In a carriage with recirculating balls, this small piece is the inside of two neighbouring 180 degree turns. Take the M2 screw that clamps it as the origin, with its back against the steel body. The 3.175 mm balls come out of the body at x = −4.5, y = ±3.05 and go back in at x = 1.94, y = ±3.95. The passage is 3.5 mm wide.

The end cap gives the outside of the turns and a seat 2.2 deep from x = −3.25 to 2.25. Grease arrives at the back, at x = −1.35, beyond y = 3.5. It must reach a groove in the seat's floor at x = −2.2. The same piece serves both sides of the rail, turned by 180 degrees, so grease may also come from the opposite end. Balls pass at up to 1 m/s with hardly any force. 800,000 a year.

Balls slide past this piece in grease with little force, so acetal is enough, injection moulded with the flat back as the parting face.

Two half spools are joined by a web. Each spool has a radius of 2.1 mm and is hollowed by a 3.5 mm round groove on a 3.25 mm radius, which leaves a waist of 1.5 mm radius. The spools are tilted by 8 degrees, because the balls return further apart than they arrive. The web fills the seat's 2.2 mm depth, so the screw clamps it against the body. A web exactly as long as the seat, 5.5 mm, would leave no play for the spread of two mouldings. So it stops 0.03 mm short at each end, which makes it 5.44 mm long.

Grease runs down a 0.7 mm deep groove in the back and through a 1 mm hole in the web. The groove slants past the screw hole and leaves about 0.4 mm of land. It is mirrored about the middle, so the piece also works turned round.

CAD program (FreeCAD, mm):

```python
"""Return guide. The inside of two turns"""

import math
import FreeCAD as App
import Part
from FreeCAD import Vector

MID = 7.4  # middle of the rail's head, of the ball rows and of the end screws
ROW_X, ROW_DZ = 7.25, 3.05  # the rail's grooves must lie here, in the middle of its flanks; the standard leaves them open
WAY_D = 3.5
TURN_R = 3.25
SLANT = math.radians(8)
TURN_X, TURN_DZ = ROW_X + TURN_R * math.cos(SLANT), ROW_DZ + TURN_R * math.sin(SLANT)
SCREW_X = 11.75
SCREW_CLEAR = 2.2
FIT, SNUG = 0.1, 0.03  # play beside a moulding: where it is free, and where it is located
OIL_X = 10.4
OIL_W = 1.4
FEED_X = 9.55  # grease divides here, midway between two turns and clear of the screw
SPOOL_R, BRIDGE_IN, BRIDGE_OUT, BRIDGE_T, OIL_HOLE = 2.1, 8.5, 14, 2.2, 1
SIDES = (1, -1)


def bridge_outline(clear):
    """The web of a return guide, about its screw; the slanted sides stay clear of the middle of each turn."""
    def edge(x):
        return ROW_DZ + (x - ROW_X) * math.tan(SLANT) - clear / math.cos(SLANT)
    first, last = BRIDGE_IN + SNUG, BRIDGE_OUT - SNUG  # just short of the seat's ends
    return [Vector(x - SCREW_X, level * edge(x), 0)
            for x, level in ((first, -1), (last, -1), (last, 1), (first, 1))]


def feed_groove():
    """In the return guide's back, closed by the body."""
    run = Vector(OIL_X - FEED_X, TURN_DZ + WAY_D / 2, 0)
    run.normalize()
    start = Vector(FEED_X - SCREW_X, 0, 0) - run * MID
    groove = Part.makeCylinder(OIL_W / 2, 2 * MID, start, run)
    groove = groove.common(Part.makeBox(2 * MID, 2 * MID, 2 * MID, Vector(-MID, 0, -MID)))
    return groove.fuse(groove.mirror(Vector(0, 0, 0), Vector(0, 1, 0)))


points = bridge_outline(WAY_D / 2 + FIT)
guide = Part.Face(Part.makePolygon(points + points[:1])).extrude(Vector(0, 0, BRIDGE_T))
for level in SIDES:
    turn = Vector(TURN_X - SCREW_X, level * TURN_DZ, 0)
    outward = Vector(-math.sin(SLANT), level * math.cos(SLANT), 0)
    spool = Part.makeCylinder(SPOOL_R, WAY_D + 0.3, turn + outward * (WAY_D / 2), outward * -1)
    guide = guide.fuse(spool)
    guide = guide.cut(Part.makeTorus(TURN_R, WAY_D / 2, turn, outward))
guide = guide.common(Part.makeBox(2 * MID, 2 * MID, MID, Vector(-MID, -MID, 0)))
# Grease runs down behind the upper turn, and through the middle of the web
guide = guide.cut(feed_groove())
guide = guide.cut(Part.makeCylinder(OIL_HOLE / 2, BRIDGE_T + 2, Vector(FEED_X - SCREW_X, 0, -1)))
guide = guide.cut(Part.makeCylinder(SCREW_CLEAR / 2, BRIDGE_T + 2, Vector(0, 0, -1)))

result = guide.removeSplitter()
Part.show(result)
```
